Needed: 200 a year of the link between a robot's turning base axis and its shoulder. Datum: the middle of the shoulder axis, which lies along y; x to the rear, z up, mm.

- Base reducer: 98 diameter, axis at x 5, seated at z −159 by twelve M3 on an 89 circle. Its 3 mm clocking pin stands 2.5 proud of that seat at x 49.5, y 0. A 20 mm cable sleeve, with a 36 × 2 flange on top of the reducer, passes up through its middle. The fixed base ends at z −173.
- Stop dog behind that axis: foot of radii 50–61, ±20°, sunk 8, two M4. It brings 304 N m.
- Arm hub: 95 wide, radius 56, swinging from 88° back to 132° forward.
- Shoulder drive, from y −65: flange 92 × 7, spigot 72, eight M4 on 82.
- Hollow journal, from y 65: spigot 62, six M4 on 74.
- Motor, 60 square and 112 long, along y at (47, −118.5). Its plate lies at y −55, with M4 at (55, −77.5), (7, −100.5) and (7, −136.5).
- Side covers meet it at y ±65, with eight M3 each, two of them through locating collars 5.4 across and 1 high.
- Zeroing pins, 5 mm: one upright at x 99, y 0, through a tab into the base; one at (0, 49) through the journal's cheek into the hub.
- On the journal's side: M4 at (44, −68) for an earth lug and at (−8.6, −70) for a cable clamp.
- Two polyurethane pads, 14 × 20 × 5, glued to the fork's floor, stop the arm just past the ends of its swing.
- Shoulder torque peaks at 107 N m. Cables must reach the journal's side.

The link is a fork above a motor room, so it is sand cast in A356 on its side and hardened to T6. Cores form the fork and the room. Both sides and the underside are then milled, which puts the two shoulder bores and the reducer seat on faces that a tool can reach.

The cheeks stand 98 mm apart, 1.5 mm clear of the hub on each side, and are 16 mm thick. That gives the drive's flange 7 mm of depth and leaves 9 mm for its threads. The gap's floor is shaped to let the arm swing to both ends.

The motor lies across the rear, under the shoulder, in a window cored for it. An opening on the other side gives access to its plugs and lets the cables out toward the journal. The floor over the base reducer is 8.5 mm thick.

The dog's foot sits in a milled pocket whose end takes the blow, not the screws: 304/0.0555 = 5.5 kN on a flat of about 6 × 8 mm is 114 MPa. Sand-cast A356 yields at about 165 MPa in T6, but at only about 85 as cast, so the pocket's end holds only in a hardened casting.

The part in build123d (millimetres):

```python
"""Turret, from the middle of the shoulder axis. J1 is the turning base axis, J2 the shoulder; J3 to J6 are the robot's axes beyond it."""

import functools
import math
from collections import namedtuple
from build123d import *

SHOULDER_X, SHOULDER_Z = -5, 345  # J2 from the J1 axis and the mounting face
LIGHT_PRESS = 0.01  # the inner ring of a large bearing on its ground seat
SLIP = 0.01  # the play of a bearing ring or a keyed hub that must slide on its seat
FLOAT = 0.5  # between an idle bearing and its journal's shoulder, so that the reducer alone sets the link sideways
LEAD = 0.5  # lead-in chamfer
DRAFT = math.tan(math.radians(1.5))
COVER_GRIP = 6
PITCH = {3: 0.5, 4: 0.7, 5: 0.8, 6: 1}
CLEARANCE = {3: 3.4, 4: 4.5, 5: 5.5}
SINK_D = {CLEARANCE[3]: 6.8, CLEARANCE[4]: 9.1}  # for ISO 10642, by the hole
PIN_D = 3
PIN_LEAD = 0.3
COVER_PILOT = (5.4, 1)  # two screw bosses of each cover end in a collar that locates it: diameter, height
MARK_WIDTH = 2.5  # J4 and J6 are at zero when a key of this width lies in the notches of both links


def circle_of(count, d, start=0):
    return [(d / 2 * math.cos(a), d / 2 * math.sin(a)) for a in (math.radians(start + 360 * k / count) for k in range(count))]


def rounded(u0, v0, u1, v1, r):
    """The ring of a rectangle with round corners."""
    return [(u0 + r, v0 + r, r), (u1 - r, v0 + r, r), (u1 - r, v1 - r, r), (u0 + r, v1 - r, r)]


def grown(ring, by):
    return [(u, v, r + by) for u, v, r in ring]


def shifted(points, du, dv):
    return [(u + du, v + dv, *rest) for u, v, *rest in points]


def toward(at, angle, along, across=0):
    c, s = math.cos(math.radians(angle)), math.sin(math.radians(angle))
    return at[0] + along * c - across * s, at[1] + along * s + across * c


def band(inner, outer, half, r, middle=0):
    """The ring of a curved band about the origin, half degrees to each side of middle, with round corners."""
    low, high = inner + r + 0.01, outer - r + 0.01
    a, b, c, d = ((*toward((0, 0), middle + side * (half - math.degrees(math.asin(r / reach))), reach), r) for side, reach in ((-1, low), (-1, high), (1, high), (1, low)))
    return [a, b, (0, 0, outer), c, d, (0, 0, -inner)]


STOP_LUG_R = 50
DOG_R = 61
DOG_HALF = 20
DOG_SUNK = 8
TURRET_SEAM, TURRET_CHEEK, TURRET_BOTTOM = 65, 49, -171
TURRET_FRONT_R, TURRET_FRONT_X = 90, 26  # the round front and its centre
TURRET_LINE = [(0, 0, 58), (-96, -72, -60), (-33, -168, 3), (66, -148, 23), (75, -95, 14), (90, -38, -36)]
TURRET_GAP = [(-110, 90, 10), (-110, -115, 10), (12, -95.5, -30), (48, -122, -57), (125, -98, 10), (125, 90, 10)]
TURRET_TAB, TAB_HALF, TAB_HOLE = [(70, -166, 2), (104, -165, 2), (104, -158, 2), (70, -154, 2)], 9, 99  # J1 zeroing tab
TURRET_SCREWS = [(-29, 45, 20), (46, 27, 20), (51, -50, 20), (84, -124, 10), (39, -166, 16), (-28, -166, 10), (-31, -89, 10), (-47, -25, 20)]  # x, z, length
TURRET_HOLE = (31, -56)  # the small hole in the belt cheek
J2_ZERO = (0, 49)  # under the cable cover, a pin through the cheek into the hub sets J2 to zero
ARM_SEAM = 67
ARM_CHEEK = 49
ARM_HUB = 47.5
ZERO_HOLE = 5
ELBOW_HALF = 47.5
FORE_SEAM = 40
FORE_CHEEK = 30.5
WRIST_HALF = 29
Frame = namedtuple("Frame", "side corner flange circle screw screws spigot shaft shaft_length key brake encoder step")
FRAME_60 = Frame(60, 6, 7, 70, 5, 4, 50, 14, 30, 5, 26, 22, 12)
FRAME_40 = Frame(40, 5, 5, 46, 4, 2, 30, 8, 20, 3, 20, 16, 10)
HAT_D = 98
HAT_HOLES = circle_of(12, 89, 15)
HAT_PIN = [(44.5, 0)]
BEARINGS = {"6806": (30, 42, 7), "6902": (15, 28, 7), "6802": (15, 24, 5), "6800": (10, 19, 5), "6700": (10, 15, 4), "684": (4, 9, 4),
            "6812": (60, 78, 10), "6810": (50, 65, 7), "6809": (45, 58, 7), "6708": (40, 50, 6), "6707": (35, 44, 5)}
CENTRES = {"J1": 55, "J2": 127.5, "J3": 135, "J4": 55.5, "J5": 114}  # belts of 250, 355, 370, 201 and 327
J1_SEAT = SHOULDER_Z + TURRET_BOTTOM + 12  # back of the J1 reducer
J2_MOTOR, J2_MOTOR_Y = (47, -math.sqrt(CENTRES["J2"] ** 2 - 47 ** 2)), 55
Plate = namedtuple("Plate", "frame t ring slots screw turn")
PLATES = {
    "J1": Plate(FRAME_60, 5, [(-40, -30.5, 6), (24, -24, 6), (38, -20, 6.5), (38, 20, 6.5), (24, 24, 6), (-40, 30.5, 6), (-55, 0, -26)],
                [(-40, -30.5), (-40, 30.5), (38, -20), (38, 20)], 4, 0),
    "J2": Plate(FRAME_60, 5, [(-24, -24, 6), (24, -24, 6), (24, 24, 6), (8, 41, 6.5), (-40, 18, 6.5), (-40, -18, 6.5)],
                [(8, 41), (-40, 18), (-40, -18)], 4, 90),
    "J3": Plate(FRAME_60, 5, [(-24, -24, 6), (-3, -38, -8), (12, -38.5, 6.5), (24, -24, 6), (24, 24, 6), (18, 38, 6.5), (-14, 38, 6.5), (-24, 24, 6)],
                [(12, -38.5), (18, 38), (-14, 38)], 4, 90),
    "J4": Plate(FRAME_40, 5, [(-16, -16, 4), (16, -16, 4), (31, -10.5, -6), (28, 1, 5.5), (28, 14, 5.5), (16, 16, 4),
                              (-16, 16, 4), (-28, 14, 5.5), (-28, 1, 5.5), (-31, -10.5, -6)],
                [(28, 2), (28, 13), (-28, 13), (-28, 2)], 3, 90),
    "J5": Plate(FRAME_40, 5, [(-16, -16, 4), (16, -16, 4), (28, -11, 5.5), (28, 11, 5.5), (16, 16, 4), (-16, 16, 4), (-28, 11, 5.5), (-28, -11, 5.5)],
                [(28, -11), (28, 11), (-28, 11), (-28, -11)], 3, 0)}
SLOT_TRAVEL = 2
CAST_PLAY, MOTOR_PLAY = 0.8, 1.2  # between a motor and its cored window: at the ends of its slots, and beside it
TURRET_ROOM, TURRET_ROOM_HALF = [(-42, -144.5, 6), (72.5, -144.5, 6), (64, -98, 15), (45, -92, 20), (14, -95, 22), (-42, -108, 6)], 45
TURRET_WINDOW = [(-12, -141.4, 9), (72.4, -144.4, 6), (66.5, -98, 12), (0, -95, 10)]
EARTH_POINTS = {"base": (-30, 30), "turret": (44, -68), "upper arm": (0, -56), "forearm": (164, 0)}
CLAMP_WALL = 1.6
CLAMPS = {"base": (17, (-14, 15), -53), "turret": (15, (5, -70), 180), "upper arm": (12, (20, -80), 180), "elbow": (12, (-3.5, 2.5), -90)}  # bore, place, the way that its screw lies


def clamp_reach(bore):
    return bore / 2 + CLAMP_WALL + 4.5


def clamp_screw(link):
    bore, at, angle = CLAMPS[link]
    return toward(at, angle, clamp_reach(bore))


def tangents(ring):
    """For each circle of a ring: the points where the outline meets it, lies midway on it, and leaves it."""
    normals = []
    for (ax, az, ar), (bx, bz, br) in zip(ring, ring[1:] + ring[:1]):
        normals.append(math.atan2(bz - az, bx - ax) - math.acos((ar - br) / math.hypot(bx - ax, bz - az)))
    arcs = []
    for (x, z, r), come, go in zip(ring, normals[-1:] + normals, normals):
        turn = (go - come) % math.tau if r > 0 else -((come - go) % math.tau)
        arcs.append([(x + r * math.cos(come + turn * t), z + r * math.sin(come + turn * t)) for t in (0, 0.5, 1)])
    return arcs


def outline(ring, y=None):
    """The wire of a ring: in the XY plane, or upright at y."""
    arcs = [[Vector(u, v) if y is None else Vector(u, y, v) for u, v in arc] for arc in tangents(ring)]
    return Wire([edge for arc, after in zip(arcs, arcs[1:] + arcs[:1]) for edge in (Edge.make_three_point_arc(*arc), Edge.make_line(arc[2], after[0]))])


def prism(ring, y0, y1):
    return Solid.extrude(Face(outline(ring, y0)), (0, y1 - y0, 0))


def slab(ring, z0, z1, plane=Plane.XY):
    return Solid.extrude(plane.offset(z0) * Face(outline(ring)), plane.z_dir * (z1 - z0))


def drafted(ring, half, near=None):
    """A ring at both sides, growing toward the parting in the middle; with near, on one side only, from half in to near."""
    if near is not None:
        return Solid.make_loft([outline(ring, half), outline(grown(ring, abs(half - near) * DRAFT), near)], ruled=True)
    return Solid.make_loft([outline(ring, -half), outline(grown(ring, half * DRAFT), 0), outline(ring, half)], ruled=True)


def turned(profile, plane=Plane.XY):
    """A solid of revolution about the plane's normal, from (diameter, height) points."""
    return plane * Solid.revolve(Face(Wire.make_polygon([(d / 2, 0, z) for d, z in profile])), 360, Axis.Z)


def block(x0, x1, y0, y1, z0, z1):
    return Solid.make_box(abs(x1 - x0), abs(y1 - y0), abs(z1 - z0), Plane((min(x0, x1), min(y0, y1), min(z0, z1))))


def post(d, z0, z1, u=0, v=0, plane=Plane.XY):
    return plane * Solid.make_cylinder(d / 2, abs(z1 - z0), Plane((u, v, min(z0, z1))))


def softened(solid, radius):
    """A prism along Y with the edges of both ends rounded."""
    return solid.fillet(radius, [edge for end in solid.faces().filter_by(Axis.Y) for edge in end.edges()])


def beside(y, x=0, z=0):
    """A face that looks out to the drive side (y < 0) or to the cable side; u is x, and v is z or -z."""
    return Plane((x, y, z), x_dir=(1, 0, 0), z_dir=(0, math.copysign(1, y), 0))


def below(z, x=0):
    """A face that looks down; u is x, v is -y."""
    return Plane((x, 0, z), x_dir=(1, 0, 0), z_dir=(0, 0, -1))


def flipped(points):
    """The same places, seen from the other side."""
    return [(u, -v) for u, v, *_ in points]


def seen(points, side):
    """(x, z) places on the face beside(side * y)."""
    return flipped(points) if side > 0 else [p[:2] for p in points]


Bore = namedtuple("Bore", "face steps")  # steps of (diameter, depth), each with a lead-in
Taps = namedtuple("Taps", "face spots d depth through", defaults=[False])
Drills = namedtuple("Drills", "face spots d depth head", defaults=[None])  # head: (diameter, depth) of a counterbore, or "sunk"
Reams = namedtuple("Reams", "face spots d depth through lead", defaults=[False, PIN_LEAD])
Pocket = namedtuple("Pocket", "face ring depth")
Slot = namedtuple("Slot", "face ends d depth")  # for a second dowel: as wide as the pin, with a lead-in
Notch = namedtuple("Notch", "face angle floor depth")  # a zero mark in a rim: its way and its floor from the face's origin
Groove = namedtuple("Groove", "face bore")  # round the face's origin, for an O-ring of this bore, which lies against its outer wall
FACE_CORD, FACE_GROOVE = 1, (0.75, 1.5)  # that O-ring's cord; its groove: depth, width
POINT = math.tan(math.radians(20)) / 2  # a drill's point, by its diameter


def notch_ends(cut):
    return [toward((0, 0), cut.angle, cut.floor + MARK_WIDTH / 2 + out) for out in (4, 0)]


def groove_walls(cut):
    outside = cut.bore + 2 * FACE_CORD
    return outside, outside - 2 * FACE_GROOVE[1]


def cutter(cut):
    """The solids that a feature takes away."""
    if isinstance(cut, Groove):
        return [cut.face * tube(*groove_walls(cut), -FACE_GROOVE[0], 0)]
    if isinstance(cut, Pocket):
        return [slab(cut.ring, -cut.depth, 1, cut.face)]
    if isinstance(cut, Slot):
        levels = ((-cut.depth, 0), (-PIN_LEAD, 0), (0, PIN_LEAD))
        return [Solid.make_loft([cut.face.offset(z) * outline([(*end, cut.d / 2 + by) for end in cut.ends]) for z, by in levels], ruled=True)]
    if isinstance(cut, Notch):
        return [slab([(*end, MARK_WIDTH / 2) for end in notch_ends(cut)], -cut.depth, 1, cut.face)]
    if isinstance(cut, Bore):
        profile, top = [(0, 0)], 0
        for d, depth in cut.steps:
            profile += [(d + 2 * LEAD, -top), (d, -top - LEAD), (d, -depth)]
            top = depth
        return [turned([*profile, (0, -top)], cut.face)]
    d, depth = cut.d, cut.depth
    if isinstance(cut, Drills):
        head = [(d, 0)] if not cut.head else [(SINK_D[d] + 1, 0.5), (d, (d - SINK_D[d]) / 2)] if cut.head == "sunk" else [(cut.head[0], 0), (cut.head[0], -cut.head[1]), (d, -cut.head[1])]
        profile = [*head, (d, -depth), (0, -depth)]
    elif cut.through:
        profile = [(d, 0), (d, -depth), (0, -depth)]
    else:
        core, deeper = (d - PITCH[d], depth + 2 * PITCH[d]) if isinstance(cut, Taps) else (d - 0.2, depth + 0.6)
        profile = [(d, 0), (d, -depth), (core, -depth), (core, -deeper), (0, -deeper - core * POINT)]
    if isinstance(cut, Reams) and cut.lead:
        profile[:1] = [(d + 2 * cut.lead, 0), (d, -cut.lead)]
    hole = turned([(0, profile[0][1]), *profile])
    return [cut.face.location * Pos(u, v) * hole for u, v in cut.spots]


def machine(cuts):
    """Cuts the features out of the part that is being built."""
    for kinds in ((Pocket, Slot, Notch, Groove), (Bore,), (Taps, Reams), (Drills,)):
        if solids := [solid for cut in cuts if isinstance(cut, kinds) for solid in cutter(cut)]:
            add(solids, mode=Mode.SUBTRACT)


def motor_window(axis, at):
    """The opening in which a motor slides to tighten its belt."""
    frame, turn = PLATES[axis].frame, PLATES[axis].turn
    along, across = frame.side / 2 + SLOT_TRAVEL / 2 + CAST_PLAY, frame.side / 2 + MOTOR_PLAY
    u, v = (across, along) if turn else (along, across)
    return shifted(rounded(-u, -v, u, v, frame.corner + 1), *at)


J2_ADAPTER_D, J2_PILOT_D, J2_FLANGE, J2_HOLES = 92, 72, 7, circle_of(8, 82, 22.5)
J5_SPRING_ROOM = 1.5
Journal = namedtuple("Journal", "bearing cheek gap flange_d flange bore holes screw play tight shoulder", defaults=[FLOAT, LIGHT_PRESS, 2])
JOURNALS = {"J2": Journal("6812", TURRET_SEAM - TURRET_CHEEK, TURRET_CHEEK - ARM_HUB, 84, 4, 46, circle_of(6, 74), 4),
            "J3": Journal("6810", ARM_SEAM - ARM_CHEEK, ARM_CHEEK - ELBOW_HALF, 74, 3, 42, circle_of(6, 64, 45), 4),
            "J5": Journal("6707", FORE_SEAM - FORE_CHEEK, FORE_CHEEK - WRIST_HALF, 54, 2.5, 28, circle_of(4, 46, 22.5), 3, J5_SPRING_ROOM, -SLIP, 3)}


def journal_pilot(journal):
    return BEARINGS[journal.bearing][0] + journal.shoulder


SLEEVE_D = 20
SLEEVE_FLANGE = (36, 2)
TURRET_FLOOR = 9.5
DOG_CORNER, DOG_HOLES = 2.5, [toward((0, 0), side * 13.5, (STOP_LUG_R + DOG_R) / 2) for side in (1, -1)]


def pad_spots(axis, at):
    return shifted(PLATES[axis].slots, *at)


def piloted(screws):
    """The two screws of a cover whose bosses locate it: the first, and the farthest but one from it."""
    return [screws[0][:2], sorted((spot[:2] for spot in screws), key=lambda spot: math.dist(spot, screws[0][:2]))[-2]]


def cover_seat(face, spots):
    d, high = COVER_PILOT
    return [Taps(face, spots, 3, COVER_GRIP + 1), Drills(face, piloted(spots), 3 - PITCH[3], high + 1, (d + 0.2, high + 0.2))]


def cover_seats(screws, seam):
    return [cut for side in (1, -1) for cut in cover_seat(beside(side * seam), seen(screws, side))]


def harness_taps(link, seam):
    """For a link's earth point and its clamp."""
    return Taps(beside(seam), flipped([EARTH_POINTS[link], *([clamp_screw(link)] if link in CLAMPS else [])]), 4, 8)


def journal_seat(journal, seam):
    return [Bore(beside(seam), [(journal_pilot(journal), journal.cheek)]), Taps(beside(seam), journal.holes, journal.screw, journal.cheek, True)]


def plate_seat(axis, at, seam, floor):
    return Pocket(beside(-seam), shifted(grown(PLATES[axis].ring, 2.5), *at), seam - floor)


J1_FACE = below(TURRET_BOTTOM, -SHOULDER_X)
J1_RECESS = J1_SEAT - SHOULDER_Z - TURRET_BOTTOM
TURRET_CUTS = [
    Bore(beside(-TURRET_SEAM), [(J2_ADAPTER_D, J2_FLANGE), (J2_PILOT_D, TURRET_SEAM - TURRET_CHEEK)]),
    Taps(beside(J2_FLANGE - TURRET_SEAM), J2_HOLES, 4, TURRET_SEAM - TURRET_CHEEK - J2_FLANGE, True),
    plate_seat("J2", J2_MOTOR, TURRET_SEAM, J2_MOTOR_Y),
    Taps(beside(-J2_MOTOR_Y), pad_spots("J2", J2_MOTOR), 4, 7.5),
    *journal_seat(JOURNALS["J2"], TURRET_SEAM),
    Reams(beside(TURRET_SEAM), flipped([J2_ZERO]), ZERO_HOLE, TURRET_SEAM - TURRET_CHEEK, True),
    Drills(beside(-TURRET_SEAM), [TURRET_HOLE], CLEARANCE[3], TURRET_SEAM - TURRET_CHEEK + 1),
    harness_taps("turret", TURRET_SEAM),
    *cover_seats(TURRET_SCREWS, TURRET_SEAM),
    Pocket(J1_FACE, band(HAT_D / 2 - 6, DOG_R, DOG_HALF, DOG_CORNER), DOG_SUNK),
    Taps(J1_FACE.offset(-DOG_SUNK), DOG_HOLES, 4, 8.5),
    Bore(J1_FACE, [(HAT_D, J1_RECESS), (SLEEVE_FLANGE[0] + 0.2, J1_RECESS + SLEEVE_FLANGE[1]), (SLEEVE_D + 0.1, J1_RECESS + TURRET_FLOOR)]),
    Taps(J1_FACE.offset(-J1_RECESS), HAT_HOLES, 3, 6),
    Reams(J1_FACE.offset(-J1_RECESS), HAT_PIN, PIN_D, 3),
    Drills(J1_FACE.offset(-2), [(TAB_HOLE + SHOULDER_X, 0)], ZERO_HOLE, 16)]


@functools.cache
def turret_skin():
    with BuildPart() as skin:
        add(drafted(TURRET_LINE, TURRET_SEAM))
        front = post(2 * TURRET_FRONT_R, TURRET_BOTTOM - 5, -10, TURRET_FRONT_X)
        add(front & drafted(rounded(-80, TURRET_BOTTOM - 0.3, -25, -25, 2), TURRET_SEAM - 0.5))
        add(drafted(TURRET_TAB, TAB_HALF))
    return skin.part


@functools.cache
def turret_gap():
    return softened(prism(TURRET_GAP, -TURRET_CHEEK, TURRET_CHEEK), 5)


@functools.cache
def turret_room():
    with BuildPart() as room:
        add(softened(prism(TURRET_ROOM, -TURRET_ROOM_HALF, TURRET_ROOM_HALF), 4) & post(2 * TURRET_FRONT_R - 14, TURRET_BOTTOM, 0, TURRET_FRONT_X))
        add(prism(TURRET_WINDOW, 30, TURRET_SEAM + 20))
        add(prism(motor_window("J2", J2_MOTOR), -TURRET_SEAM - 20, -30))
    return room.part


def tube(outside, inside, z0, z1):
    return turned([(inside, z0), (outside, z0), (outside, z1), (inside, z1)])


with BuildPart() as turret:
    add(turret_skin())
    add(block(-100, 120, -100, 100, TURRET_BOTTOM - 10, TURRET_BOTTOM), mode=Mode.SUBTRACT)
    add(turret_gap(), mode=Mode.SUBTRACT)
    add(turret_room(), mode=Mode.SUBTRACT)
    machine(TURRET_CUTS)

result = turret.part
```
